A robot's face: the front half of its head shell, 300 a year. Datum: the centre of the head.

- The seam with the rear half lies on the upright plane through the centre. Its outline is a circle of 145 mm radius, with rounded ears reaching 168 to each side.
- Below, a neck of 53 mm radius ends 150 mm under the centre, flush with the torso. A cup is bonded inside the neck and up the head's underside.
- A dark curved window lies on the face. It is 218 mm wide and reaches from 61 above the centre to 91 below.
- Behind it, a bracket 140 mm wide carries lit eyes (48 either side, 10 below) and two cameras. Technicians must reach them with the window off.

The head carries only light units. It is dusted and wiped.

The shell bears almost no load, so a 3 mm skin of vacuum-formed ABS will do, painted.

The face opening is routed after forming. It follows the window's outline, 6 mm inside it all round. That leaves a ledge of ball surface for the window to stick to, and an opening about 206 mm wide and 140 high. A 140 mm bracket with eyes and cameras is well within reach through it.

Ball, ears and neck are one form, so no joint shows where they meet. The joint with the torso runs round the neck, just below the blend. A 70 mm radius blends the ears into the ball, and 12 mm blends the neck. These hollows lie open to the front and don't trap the tool. The skin is cut on the plane through the ears, the widest place of the head, where both halves end with the same outline.

The part in FreeCAD (millimetres):

```python
"""Head front. The origin lies on the floor under the head, whose centre is at z = HEAD_Z; the front is -y."""

import math
import FreeCAD as App
import Part
from FreeCAD import Vector

WALL = 3
SEAM = 0.08
NECK_Z = 1305
HEAD_Z, HEAD_R, NECK_R, NECK_BLEND = 1455, 145, 53, 12
EAR_X, EAR_R, EAR_BLEND = 168, 56, 70
VISOR = [(0, 1516), (101, 1514), (109, 1450), (97, 1374), (0, 1364)]
VISOR_CORNER = 22
VISOR_LAP = 6


def mirrored(p):
    """A point of a profile, on the other side of the middle."""
    return Vector(-p.x, p.y, 0)


def reach(start, towards, distance):
    """The point at a distance from start, in the direction of another point."""
    return start + (towards - start).normalize() * distance


def crossing(a, radius_a, b, radius_b):
    """Where the circles around a and b cross, on the right of the way from a to b."""
    way = b - a
    gap = way.Length
    way.normalize()
    along = (gap**2 + radius_a**2 - radius_b**2) / (2 * gap)
    return a + way * along + Vector(way.y, -way.x, 0) * math.sqrt(radius_a**2 - along**2)


def arc(centre, start, end):
    """The shorter arc around centre between start and end."""
    if (start - centre).cross(end - centre).z < 0:
        start, end = end, start
    circle = Part.Circle(centre, Vector(0, 0, 1), (start - centre).Length)
    return Part.ArcOfCircle(circle, circle.parameter(start), circle.parameter(end)).toShape()


def head_body(inset=0):
    """Ball, ear domes and neck stub."""
    centre = Vector(0, 0, 0)
    ear = Vector(EAR_X - EAR_R, 0, 0)
    blend = crossing(ear, EAR_R + EAR_BLEND, centre, HEAD_R + EAR_BLEND)
    tip = Vector(EAR_X - inset, 0, 0)
    on_ear = reach(ear, blend, EAR_R - inset)
    on_ball = reach(centre, blend, HEAD_R - inset)
    profile = Part.Wire([
        arc(mirrored(ear), mirrored(tip), mirrored(on_ear)),
        arc(mirrored(blend), mirrored(on_ear), mirrored(on_ball)),
        arc(centre, mirrored(on_ball), on_ball),
        arc(blend, on_ball, on_ear),
        arc(ear, on_ear, tip),
        Part.LineSegment(tip, mirrored(tip)).toShape(),
    ])
    head = Part.Face(profile).revolve(Vector(0, 0, 0), Vector(1, 0, 0), 360)
    neck = Part.makeCylinder(NECK_R - inset, 60, Vector(0, 0, NECK_Z - HEAD_Z - 15))
    head = head.fuse(neck)
    # the neck meets the ball at this height
    joint_z = -math.sqrt((HEAD_R - inset)**2 - (NECK_R - inset)**2)
    edges = [e for e in head.Edges if all(abs(v.Z - joint_z) < 0.01 for v in e.Vertexes)]
    head = head.makeFillet(NECK_BLEND + inset, edges)
    return head.translated(Vector(0, 0, HEAD_Z))


def block(x0, x1, y0, y1, z0, z1):
    """A box between its limits."""
    return Part.makeBox(abs(x1 - x0), abs(y1 - y0), abs(z1 - z0), Vector(min(x0, x1), min(y0, y1), min(z0, z1)))


def wall(outer, inner, trim):
    """The wall between two bodies, as far as it lies within trim."""
    return outer.common(trim).cut(inner)


def visor_outline(inset=0):
    """Seen from the front, in x and z."""
    top, upper, widest, lower, foot = [Vector(x, z, 0) for x, z in VISOR]
    circles = [
        Part.Circle(mirrored(upper), top, upper),
        Part.Circle(upper, widest, lower),
        Part.Circle(lower, foot, mirrored(lower)),
        Part.Circle(mirrored(lower), mirrored(widest), mirrored(upper)),
    ]
    sides = [(c.Center, c.Radius) for c in circles]
    # centres of the rounded corners, each between a side and the next
    corners = []
    for i in range(4):
        (a, radius_a), (b, radius_b) = sides[i], sides[(i + 1) % 4]
        corners.append(crossing(a, radius_a - VISOR_CORNER, b, radius_b - VISOR_CORNER))
    edges = []
    for i in range(4):
        centre, radius = sides[i]
        next_centre, next_radius = sides[(i + 1) % 4]
        start = reach(centre, corners[i - 1], radius - inset)
        end = reach(centre, corners[i], radius - inset)
        next_start = reach(next_centre, corners[i], next_radius - inset)
        edges.append(arc(centre, start, end))
        edges.append(arc(corners[i], end, next_start))
    return Part.Face(Part.Wire(edges)).rotated(Vector(0, 0, 0), Vector(1, 0, 0), 90)


head = wall(head_body(), head_body(WALL), block(-400, 400, -SEAM, -400, NECK_Z + SEAM, 1700))
# the visor opening, drawn out from the parting to the front
head = head.cut(visor_outline(VISOR_LAP).extrude(Vector(0, -400, 0)))

result = head
Part.show(result)
```
